- 1,500 a year, one under each robot base.
- It seals the thin steel plate that closes the base from below. Coolant can run under the foot; the arm is rated IP65.
- Datum: the base's vertical axis and the milled rim on which the plate bears.
- The opening is a circle 192 mm across, joined with a rectangle that runs from the axis to 164 mm on one side, 117 mm wide with 10 mm corners.
- A step follows the opening's edge all round, 4 mm wide and 1 mm deep. The plate's screws lie outside it.
- The plate is 1.5 mm thick and held by M4 screws, so it bows if the seal pushes hard.

A thin plate asks for a soft seal. Closed-cell foam gives way at low pressure, where solid rubber would bow the plate between its screws. At 1.5 mm thick it stands half a millimetre out of the 1 mm step and is squeezed by a third when the plate meets the rim.

The strip follows the opening exactly and is 3.5 mm wide, so half a millimetre of the step stays free for it to spread. That makes a keyhole-like ring: 199 mm across the round part and 267 mm long overall. The outer corners of its square end have 13.5 mm radius, so the strip keeps its width round the bend.

I cut it in one piece on a steel-rule die. A ring wastes the sheet inside it, but strips would have joints, and each joint is a place to leak.

The model, in CadQuery:

```python
"""Bottom gasket. The origin is on the base's axis, at the floor of the step, 1 mm above the rim. Z points down to the plate, and X to the square end."""

import cadquery as cq

WALL = 4
GASKET = 1.5
GASKET_WIDTH = 3.5
BOX_CORNER = 14
SOLE_BORE_R = 96
BOX_ROOM, BOX_ROOM_HALF = 164, 58.5


def sole_opening(wider=0):
    room = (
        cq.Workplane("XY")
        .center(BOX_ROOM / 2, 0)
        .rect(BOX_ROOM + 2 * wider, 2 * (BOX_ROOM_HALF + wider))
        .extrude(GASKET)
        .edges("|Z")
        .fillet(BOX_CORNER - WALL + wider)
    )
    return cq.Workplane("XY").circle(SOLE_BORE_R + wider).extrude(GASKET).union(room)


result = sole_opening(GASKET_WIDTH).cut(sole_opening())
```
